This is the top of a dispenser's cabinet, which carries a slide and a bridge. Origin at its centre, x right, y back, in mm.

- Frame below: 679 x 701, uneven, holes true to 2. M5 from below at x ±320.5, y 0/±180, and at y ±331.5, x 0/±180.
- Slide, 156 x 558 at (−30, 66): M6 at x −58/−2, y −159/−69/201/291; 4 mm pins (−58, −114/246).
- Bridge feet, 96 x 124 at (±291.5, 251): M8 (±259.5, 206/296), (±327.5, 251); pins (±259.5, 226/276).
- Slide and feet must share one plane.
- Button unit: opening 78 x 176 at (243, −208), M4 at x 198.5/287.5.
- Cable bracket: M4 (−260, 153/177). Earth, below: M4 (272, 150).
- Cable ways: 24 mm (±320.5, 230/272); 30 mm (−230, 104), (−80, −243); 10 mm (−101, −116/300).
- Bridge: 53 kg, 1,000 N sideways, 580 up.
- 60 a year.

The frame is uneven, so the deck has to bring its own flatness. I use 12.7 mm S235 plate, laser-cut to 679 x 701 mm, about 47 kg before its openings.

Only the three seats need to be true. They are milled 0.5 mm deep in one holding, which puts slide and bridge feet in one plane. A grinding wheel would leave a ramp at their closed ends. The model draws their corners square; a cutter of at most 16 mm rounds them and still clears the corners of slide and feet. Each seat is 3 mm larger than what stands on it. The slide's seat runs out over the rear edge, and those of the feet over the sides.

The thickness also gives the threads their length: 12.2 mm remains under the seats for the M8 screws. The M5 holes from below are blind, with 7 mm of thread, so glue on the deck can't run through them. Pin holes are reamed 4 mm at assembly, through slide or foot and deck together, once the axes are square. The button opening has 7 mm corner radii. Cut edges are broken, and the seats and the face round the earth hole below are masked when the plate is powder-coated, because the earth lug needs bare steel.

The model, in build123d:

```python
"""Deck."""

import math
from functools import cache
from build123d import *

UP, DOWN, LEFT, RIGHT, FRONT, BACK = (0, 0, 1), (0, 0, -1), (-1, 0, 0), (1, 0, 0), (0, -1, 0), (0, 1, 0)
MIDDLE = [(0, 0)]


def both(size, middle=0):
    return (middle - size / 2, middle + size / 2)


def row(count, pitch, middle=0):
    return [middle + (k - (count - 1) / 2) * pitch for k in range(count)]


def grid(first, second):
    return [(a, b) for a in first for b in second]


def shifted(pattern, a, b):
    return [(p + a, q + b) for p, q in pattern]


SHEET = 1.21
BRACKET_T = 1.9
PITCH = {3: 0.5, 4: 0.7, 5: 0.8, 6: 1, 8: 1.25, 16: 2}
TAP_DRILL = {3: 2.5, 4: 3.3, 5: 4.2, 6: 5, 8: 6.8, 16: 14}
LEAD_IN = 0.5
DOWEL_D = 4
WIDTH = 679
DEPTH = 701
DECK_Z = 586
DECK_T, SEAT_Z = 12.7, DECK_Z - 0.5  # the seats of Y slide and posts are milled in one plane, and the deck is shimmed on the frame at its screws
TUBE = 38.1
FRAME_TOP = DECK_Z - DECK_T
LEG_X, LEG_Y = both(WIDTH - TUBE), both(DEPTH - TUBE)
DECK_SCREWS = row(3, 180)  # along each top rail
DECK_EARTH_AT = (272, 150)
BUTTON_PLATE_AT = (243, -208)
BUTTON_CUT = (78, 176)
BUTTON_PLATE_HOLES = grid(both(89), [0])
AXIS_H = 22
HOUSING_LIP = 3
MOTOR_BACK = 83
SHORT_BUFFER_L = 10
OVERRUN, BRAKING = 5, 3  # from the end of the working travel to the buffer, and from the limit sensor to the buffer
COVER_H = 56
EAR_H = 61
SENSOR_SPOT = 4
FLAG_L = 12
TRAVEL = 400
BED_L, BED_W, BED_T = 558, 156, 15
SADDLE_L = 104
SADDLE_WEB = 28
SHOULDER = -(TRAVEL / 2 + OVERRUN + SADDLE_WEB + SHORT_BUFFER_L + HOUSING_LIP)
BED_HOLES = grid((-225, -135, 135, 225), both(56))
TABLE_T = 10
BED_DOWELS = grid(both(360), [28])
SENSOR_Y = 73
SENSORS = grid(both(TRAVEL + 2 * (OVERRUN - BRAKING) + FLAG_L, (SADDLE_L + FLAG_L) / 2 - SENSOR_SPOT), [SENSOR_Y])
SENSOR_WAYS, SENSOR_WAY_D = shifted(SENSORS, -28, -2), 10
X_AT, Y_AT = -60, 10  # where the saddles stand, from mid-travel
Y_SLIDE_X, Y_SLIDE_Y = -30, 66
POST_FRONT = 195
BEAM_Z = 1168
SIDE_T = 25
SIDE_W = 110
POST_D = SIDE_W + 2 * SHEET
POST_X, POST_Y = (BED_L + SIDE_T) / 2, POST_FRONT + POST_D / 2
POST_FOOT = (96, 124, 15)
SEAT_MARGIN = 3
DECK_SEATS = [(both(BED_W + 2 * SEAT_MARGIN, Y_SLIDE_X), (Y_SLIDE_Y - BED_L / 2 - SEAT_MARGIN, DEPTH / 2 + SEAT_MARGIN)),
              *[(both(POST_FOOT[0] + 2 * SEAT_MARGIN, x), both(POST_FOOT[1] + 2 * SEAT_MARGIN, POST_Y)) for x in both(2 * POST_X)]]
POST_FOOT_BOLTS = [*grid([-32], both(90)), (36, 0)]
POST_FOOT_DOWELS = grid([-32], both(50))
WAY_D, POST_WAYS = 24, grid([LEG_X[1] - POST_X], both(42))  # cable ways under the posts
BEAM_FACE = POST_FRONT + COVER_H
CHAIN_W = 42
CHAIN_LEAN = 20
CHAIN_SEAT = 15
DECK_WAY, DECK_CHAIN_Y, TABLE_CHAIN_AT = (-230, 104), 165, (72, 100)
CHAIN_FOOT_HOLES = grid([-22], both(24))
Z_AT = 1165
SLIM_T = 12
Z_SHOULDER = -272


def frame_at(origin, x_dir, z_dir):
    return Plane(origin, x_dir, z_dir).location


def across(x, y=0, z=0):
    """Where a piece stands across a slide: its z runs along the screw."""
    return frame_at((x, y, z), BACK, RIGHT)


POSTS = [Pos(-POST_X, POST_Y, 0), Pos(POST_X, POST_Y, 0)]
POST_FEET = [POSTS[0] * Pos(0, 0, SEAT_Z) * Rot(0, 0, 180), POSTS[1] * Pos(0, 0, SEAT_Z)]
Y_SLIDE = frame_at((Y_SLIDE_X, Y_SLIDE_Y, SEAT_Z + BED_T), BACK, UP)
X_SLIDE = frame_at((0, BEAM_FACE, BEAM_Z), RIGHT, FRONT)
Z_FACE = BEAM_FACE - EAR_H - TABLE_T - SLIM_T
Z_SLIDE = frame_at((X_AT, Z_FACE, Z_AT), DOWN, FRONT)
Y_SADDLE = Y_SLIDE * Pos(Y_AT, 0)
Y_SCREW, X_SCREW = Y_SLIDE * across(SHOULDER, 0, AXIS_H), X_SLIDE * across(SHOULDER, 0, AXIS_H)
Z_SCREW = Z_SLIDE * across(Z_SHOULDER, 0, AXIS_H)
Y_MOTOR, X_MOTOR, Z_MOTOR = (screw * Pos(0, 0, -MOTOR_BACK) for screw in (Y_SCREW, X_SCREW, Z_SCREW))
SLOPE = Pos(0, 0, 2 * BRACKET_T) * Rot(0, -CHAIN_LEAN, 0) * Pos(0, 0, -BRACKET_T)
ON_SLOPE = SLOPE * frame_at((CHAIN_SEAT, 0, CHAIN_W / 2), FRONT, LEFT)
ON_TABLE = frame_at((*TABLE_CHAIN_AT, EAR_H + TABLE_T + BRACKET_T), BACK, DOWN)
TABLE_END = Y_SADDLE * ON_TABLE * ON_SLOPE
CHAIN_RUN = (TABLE_END.position.Z - DECK_Z - ON_SLOPE.position.Z) / math.tan(math.radians(CHAIN_LEAN))
ON_DECK = Pos(round(TABLE_END.position.X - CHAIN_RUN - ON_SLOPE.position.X), DECK_CHAIN_Y, DECK_Z)


def on(way, level, pattern=MIDDLE):
    """Places on the face that looks that way and lies at that level; the pattern gives the other two coordinates."""
    k = [abs(c) for c in way].index(1)
    return [frame_at((*p[:k], level, *p[k:]), BACK if k == 0 else RIGHT, way) for p in pattern]


def plan(places):
    return [(at.position.X, at.position.Y) for at in places]


def block(x, y, z, radius=0, mode=Mode.ADD):
    """A rectangle over the spans x and y, with that corner radius, extruded over the span z."""
    with BuildSketch(Plane.XY.offset(min(z))) as outline:
        with Locations((sum(x) / 2, sum(y) / 2)):
            Rectangle(abs(x[1] - x[0]), abs(y[1] - y[0]))
        if radius:
            fillet(outline.vertices(), radius)
    extrude(outline.sketch, abs(z[1] - z[0]), mode=mode)


def pocket(x, y, z, radius=0):
    block(x, y, z, radius, Mode.SUBTRACT)


def drilled(d, places, depth=200, point=False):
    with Locations(*places):
        Cylinder(d / 2, depth, align=(Align.CENTER, Align.CENTER, Align.MAX), mode=Mode.SUBTRACT)
        if point:
            with Locations((0, 0, -depth)):
                Cone(0, d / 2, 0.3 * d, align=(Align.CENTER, Align.CENTER, Align.MAX), mode=Mode.SUBTRACT)


def seat(d, places, depth=200):
    """A reamed or bored H7 hole with its lead-in."""
    drilled(d, places, depth)
    with Locations(*places):
        Cone(d / 2, d / 2 + LEAD_IN, LEAD_IN, align=(Align.CENTER, Align.CENTER, Align.MAX), mode=Mode.SUBTRACT)


def tapped(m, places, depth=None):
    """Tapped through, or so deep with the tap drill three pitches deeper."""
    drilled(m, places, depth or 200)
    if depth:
        drilled(TAP_DRILL[m], places, depth + 3 * PITCH[m], point=True)


@cache
def make_deck():
    with BuildPart() as deck:
        block(both(WIDTH), both(DEPTH), (0, DECK_T), 1)
        for x, y in DECK_SEATS:
            pocket(x, y, (SEAT_Z - FRAME_TOP, DECK_T))
        pocket(*map(both, BUTTON_CUT, BUTTON_PLATE_AT), (0, DECK_T), 7)
        drilled(WAY_D, on(UP, DECK_T, plan(foot * Pos(*p) for foot in POST_FEET for p in POST_WAYS)))
        drilled(30, on(UP, DECK_T, [DECK_WAY, *plan([Y_MOTOR * Pos(50, 0, 20)])]))
        drilled(SENSOR_WAY_D, on(UP, DECK_T, plan(Y_SLIDE * Pos(*p) for p in SENSOR_WAYS)))
        tapped(6, on(UP, DECK_T, plan(Y_SLIDE * Pos(*p) for p in BED_HOLES)))
        tapped(8, on(UP, DECK_T, plan(foot * Pos(*p) for foot in POST_FEET for p in POST_FOOT_BOLTS)))
        seat(DOWEL_D, on(UP, DECK_T, plan([*(Y_SLIDE * Pos(*p) for p in BED_DOWELS), *(foot * Pos(*p) for foot in POST_FEET for p in POST_FOOT_DOWELS)])))
        tapped(4, on(UP, DECK_T, shifted(BUTTON_PLATE_HOLES, *BUTTON_PLATE_AT)))
        tapped(4, on(UP, DECK_T, plan(ON_DECK * Pos(*p) for p in CHAIN_FOOT_HOLES)))
        tapped(5, on(DOWN, 0, grid(DECK_SCREWS, LEG_Y) + grid(LEG_X, DECK_SCREWS)), 7)
        tapped(4, on(DOWN, 0, [DECK_EARTH_AT]), 7.5)  # left bare for the earth lug
    return deck.part


result = make_deck()
```
